Design the terminal that joins a fan motor's lead to a pin of the host board, in a plug that is pulled and pushed with the switch running. Distances run inward from the plug's nose.

The host's pin is 0.64 square and reaches 7.5 in. It lies in a groove, 0.8 wide, in the floor of a way 1.53 wide, and stands 0.29 above the groove's edges, or 0.45 at worst. From those edges to the roof is 2.75. The way runs from 1.2 to 11.2; behind it is an open pocket, 4 high, at 2.54 pitch. A window in the roof, 1.0 wide, from 1.2 to 4.6, is there to lock the terminal.

First touch must come 1 mm after that of the ground terminals; their contact point lies at 2.7, so this one must lie at 3.7. The lead is AWG 28, 0.8 over its insulation, and carries up to 0.85 A at 55 °C. The terminal should end about 16 in. We need 1.2 million a year.

Everything happens in a way 2.75 mm high, too low for a plain box terminal with a spring inside. So the strip itself is folded to an S: a long leg along the roof, a middle leg, and a beam that ends in a bow.

The bow rests, preloaded, on both edges of the groove, and the pin lifts it by 0.3 mm. I estimate 0.7 to 0.8 N, to be tested. The bow's crest stands 3.7 mm in, so the pin wipes 7.5 - 3.7 = 3.8 mm. A square-ended pin meets the flare about 0.6 mm sooner, at 3.1 mm, but the ground terminals have the same flare, so they still touch 1 mm ahead.

The preload comes from the rear fold, which turns 169°. The free bow lies 2.83 mm below the roof, 0.08 mm beyond the edges. With the pin's 0.29 mm it is bent by 0.37 mm, and at about 2 N/mm the force comes to 0.37 x 2 = 0.7 N. A fold of 170° would set the bow only 2.77 mm below the roof, so it would barely meet the edges, and the pin's lift alone would give only 0.6 N.

The material is phosphor bronze, 0.2 mm thick and 1.4 mm wide, plated with gold over nickel. A progressive die and a multi-slide make it, with bend radii of two thicknesses.

A lance 0.6 mm wide, cut from the long leg and bent out 13°, springs into the window. At the tail, one crimp closes to 0.55 mm on the conductor and another to 1.2 mm on the insulation, so the joint isn't pulled when the lead is.

The model, in FreeCAD:

```python
"""Contact. Crimp terminal with a locking lance and a folded spring

y = 0 lies 1.85 in from the plug's nose, and +y points out toward the nose.
+x points to the way's roof, which the long leg touches at x = 0.1.
The crimps are drawn closed, and the spring free: its bow lies 0.08 beyond the groove's edges.
"""

from math import copysign, cos, radians, sin

import FreeCAD as App
import Part
from FreeCAD import Vector

CONTACT_T, CONTACT_R, CONTACT_W, CONTACT_L = 0.2, 0.4, 1.4, 14
CONTACT_FOLD = 4.1
CONTACT_BEAM = 3.3
STAGGER = 1
LANCE_AT, LANCE_L, LANCE_W, LANCE_RISE = 0.3, 2.3, 0.6, 13
CRIMPS = [(2.2, 2, 0.55, (0.5, 0.15)), (0, 1.4, 1.2, (1, 0.8))]


def line(a, b):
    return Part.LineSegment(a, b).toShape()


def arc(a, b, c):
    return Part.Arc(a, b, c).toShape()


def strip(start, first, runs, radius, thickness):
    """Section of a bent strip that sets out along +y; positive bends turn toward +x."""
    x, y = start
    heading = radians(90)
    # Centre line: two ends of the first straight, then arc middle, arc end and straight end per run
    stations = [(x, y - first, heading), (x, y, heading)]
    for bend, straight in runs:
        r = copysign(radius + thickness / 2, bend)
        cx, cy = x + r * sin(heading), y - r * cos(heading)
        for turn in (bend / 2, bend):
            h = heading - radians(turn)
            stations.append((cx - r * sin(h), cy + r * cos(h), h))
        x, y, heading = stations[-1]
        x, y = x + straight * cos(heading), y + straight * sin(heading)
        stations.append((x, y, heading))

    right, left = [
        [Vector(px + d * sin(h), py - d * cos(h), 0) for px, py, h in stations]
        for d in (thickness / 2, -thickness / 2)
    ]
    edges = [line(right[0], right[1])]
    for i in range(2, len(stations), 3):
        edges.append(arc(right[i - 1], right[i], right[i + 1]))
        edges.append(line(right[i + 1], right[i + 2]))
    edges.append(line(right[-1], left[-1]))
    for i in reversed(range(2, len(stations), 3)):
        edges.append(line(left[i + 2], left[i + 1]))
        edges.append(arc(left[i + 1], left[i], left[i - 1]))
    edges.append(line(left[1], left[0]))
    edges.append(line(left[0], right[0]))
    return Part.Face(Part.Wire(edges))


def contact_runs(setback):
    """Nose, middle leg, rear fold, beam, bow and flare."""
    return [(-180, CONTACT_FOLD + setback), (169, CONTACT_BEAM), (50, 0.9)]  # 169 preloads the bow; at 170 it barely meets the edges


setback = STAGGER

contact = (
    strip((0, 0), CONTACT_L, contact_runs(setback), CONTACT_R, CONTACT_T)
    .extrude(Vector(0, 0, CONTACT_W))
    .translated(Vector(0, 0, -CONTACT_W / 2))
)
contact = contact.cut(
    Part.makeBox(2 * CONTACT_T, LANCE_L, LANCE_W, Vector(-CONTACT_T, -LANCE_AT - LANCE_L, -LANCE_W / 2))
)

lance_run = (-LANCE_RISE, LANCE_L - radians(LANCE_RISE) * (CONTACT_R + CONTACT_T / 2))
lance_width = LANCE_W - 2 * 0.01
lance = (
    strip((0, 0), 0.2, [lance_run], CONTACT_R, CONTACT_T)
    .extrude(Vector(0, 0, lance_width))
    .rotated(Vector(0, 0, 0), Vector(0, 0, 1), 180)
    .translated(Vector(0, -LANCE_AT, -lance_width / 2))
)
contact = contact.fuse(lance)

for at, length, height, (across, high) in CRIMPS:
    x, y = (CONTACT_T - height) / 2, at - CONTACT_L
    barrel = Part.makeBox(height, length, CONTACT_W, Vector(x - height / 2, y, -CONTACT_W / 2))
    corners = [e for e in barrel.Edges if e.BoundBox.XMax < x and e.BoundBox.YLength > length / 2]
    barrel = barrel.makeFillet(height / 2, corners)

    r, z = high / 2, (across - high) / 2
    a, b = Vector(x - r, y, -z), Vector(x - r, y, z)
    c, d = Vector(x + r, y, z), Vector(x + r, y, -z)
    slot = Part.Wire([
        line(a, b),
        arc(b, Vector(x, y, z + r), c),
        line(c, d),
        arc(d, Vector(x, y, -z - r), a),
    ])
    barrel = barrel.cut(Part.Face(slot).extrude(Vector(0, length, 0)))
    contact = contact.fuse(barrel)

result = contact.removeSplitter()
Part.show(result)
```
